This closes the gear case inside a swinging drive arm and is one of the arm's two pivots.

Origin: the middle gear's axis, at the arm's open face. Places are x and z, with z up and y out of the face, so x runs to the left as one looks at the face. The arm has three round gear chambers, each 26.5 mm across with room for a wall outside: at 0, 0; at -22.0, 4.7; and at 17.2, -14.5 mm. Between them the arm is solid enough for M2.5 threads. An 8 mm dowel at the origin stands 2.5 mm out of the face and locates the part. The middle gear's boss runs 0.1 mm below the face, so the part also keeps that gear in place; the drive gear, at -22.0, 4.7, is held by its axle, and the third gear by the journal's end.

The arm swings 6° each way about the third axis, on a fixed bronze journal of 21.95 mm with a 1.5 mm O-ring. The journal enters from outside and loads the bore with up to 300 N; its collar lies 6.7 mm from the face, and a fixed wall 7 mm. Grease inside, hosed coal dust outside. 100 a year.

The bore is a bearing, so its distance from the dowel matters most. I mill the part from 6061 plate and bore the 22 mm pivot and the dowel's hole in one holding.

It is 6.5 mm thick. That leaves 0.2 mm to the journal's collar and 0.5 mm to the wall, and gives the bore as much length as the gap allows. A lead-in of about 20°, 1.4 mm long, stops the bore's edge from cutting the O-ring as the journal goes in.

The outline follows the three chambers at a radius of 15.5 mm, which covers a wall of 2.25 mm round each. Flange sealant on that wall keeps the grease in and the hosed dust out. The dowel's hole is blind, 3 mm deep, so no grease gets out there. The drive gear's end stays plain.

Four countersunk M2.5 screws stand midway between the axes, 12 mm to each side. There they miss the chambers, and their heads lie flush, so they pass the wall as the arm swings.

The part in FreeCAD (millimetres):

```python
"""Gear cover."""

import math
import FreeCAD as App
import Part
from FreeCAD import Vector

CLEARANCE = {2.5: 2.9, 3: 3.4, 4: 4.5, 5: 5.5, 6: 6.6}
EASE, EASE_LENGTH = 0.5, 1.4  # lead-in of 20 degrees at the edge that the journal's O-ring passes
RAIL_UNDER = 89
DRIVE_D = 40
DRIVE_Z = RAIL_UNDER - DRIVE_D / 2
GEAR_MODULE = 1.25
GEAR_TEETH = 18
GEAR_SLOPES = (12, 40)
GEAR_CENTRES = GEAR_MODULE * GEAR_TEETH
IDLER_X, IDLER_Z = GEAR_CENTRES * math.cos(math.radians(GEAR_SLOPES[0])), DRIVE_Z - GEAR_CENTRES * math.sin(math.radians(GEAR_SLOPES[0]))
MOTOR_X, MOTOR_Z = IDLER_X + GEAR_CENTRES * math.cos(math.radians(GEAR_SLOPES[1])), IDLER_Z - GEAR_CENTRES * math.sin(math.radians(GEAR_SLOPES[1]))
IDLER_PIN = 8
IDLER_PIN_FOOT = 13.5
IDLER_PIN_LENGTH = 18
ARM_R = 15.5
ARM_FAR = 29
LID_T = 6.5
LID_SCREWS = 24
LID_FAR = ARM_FAR + LID_T
TRUNNION_D = 22
FAR = Vector(0, 1, 0)
BOTH = (-1, 1)


def on_slope(centre, slope, along, across, y):
    """Point at y, along a line that falls at the slope from a gear's centre, and across it (downward)."""
    x, z = centre
    c, s = math.cos(math.radians(slope)), math.sin(math.radians(slope))
    return Vector(x + along * c - across * s, y, z - along * s - across * c)


def drilled(at, d, depth):
    return [Part.makeCylinder(d / 2, depth, seat - FAR * depth, FAR) for seat in at]


def coned(at, d):
    """A 90 degree countersink or lead-in, d across at the face."""
    return [Part.makeCone(0, d / 2, d / 2, seat - FAR * (d / 2), FAR) for seat in at]


def eased(at, d):
    """The lead-in of a bore that takes an O-ring."""
    return [Part.makeCone(d / 2, d / 2 + EASE, EASE_LENGTH, seat - FAR * EASE_LENGTH, FAR) for seat in at]


def countersunk(at, d, depth):
    return drilled(at, CLEARANCE[d], depth) + coned(at, 2.24 * d)


gear_centres = [(0, DRIVE_Z), (IDLER_X, IDLER_Z), (MOTOR_X, MOTOR_Z)]
lid_screws = [on_slope(centre, slope, GEAR_CENTRES / 2, s * LID_SCREWS / 2, LID_FAR) for centre, slope in zip(gear_centres, GEAR_SLOPES) for s in BOTH]


def gear_case_outline(y, inner_r):
    """Outline around the three gears, with inner_r in the corner under the idler."""
    drive, idler, motor = gear_centres
    first, second = GEAR_SLOPES
    middle = (first + second) / 2
    half_turn = math.radians((second - first) / 2)
    reach = (ARM_R + inner_r) * math.tan(half_turn)
    inner = (ARM_R + inner_r) / math.cos(half_turn) - inner_r

    drive_top = on_slope(drive, first, 0, -ARM_R, y)
    drive_end = on_slope(drive, first, -ARM_R, 0, y)
    drive_under = on_slope(drive, first, 0, ARM_R, y)
    idler_top = [on_slope(idler, slope, 0, -ARM_R, y) for slope in (first, middle, second)]
    motor_top = on_slope(motor, second, 0, -ARM_R, y)
    motor_end = on_slope(motor, second, ARM_R, 0, y)
    motor_under = on_slope(motor, second, 0, ARM_R, y)
    corner = [
        on_slope(idler, second, reach, ARM_R, y),
        on_slope(idler, middle, 0, inner, y),
        on_slope(idler, first, -reach, ARM_R, y),
    ]
    curves = [
        Part.LineSegment(drive_top, idler_top[0]),
        Part.Arc(*idler_top),
        Part.LineSegment(idler_top[2], motor_top),
        Part.Arc(motor_top, motor_end, motor_under),
        Part.LineSegment(motor_under, corner[0]),
        Part.Arc(*corner),
        Part.LineSegment(corner[2], drive_under),
        Part.Arc(drive_under, drive_end, drive_top),
    ]
    return Part.Wire([curve.toShape() for curve in curves])


def make_gear_cover():
    """The middle gear's (idler's) dowel locates it, and it swings on the bronze journal (trunnion).
    Drawn in its place in the robot: the brief's origin lies at 22.0, 29, 64.3, and the outside faces +y."""
    cover = Part.Face(gear_case_outline(ARM_FAR, 6.5)).extrude(FAR * LID_T)
    trunnion = Vector(MOTOR_X, LID_FAR, MOTOR_Z)
    idler_pin = Vector(IDLER_X, IDLER_PIN_FOOT + IDLER_PIN_LENGTH + 0.5, IDLER_Z)
    holes = drilled([trunnion], TRUNNION_D, LID_T)
    holes += eased([trunnion], TRUNNION_D)
    holes += drilled([idler_pin], IDLER_PIN + 0.02, LID_T)
    holes += countersunk(lid_screws, 2.5, LID_T)
    for hole in holes:
        cover = cover.cut(hole)
    return cover.removeSplitter()


result = make_gear_cover()
Part.show(result)
```
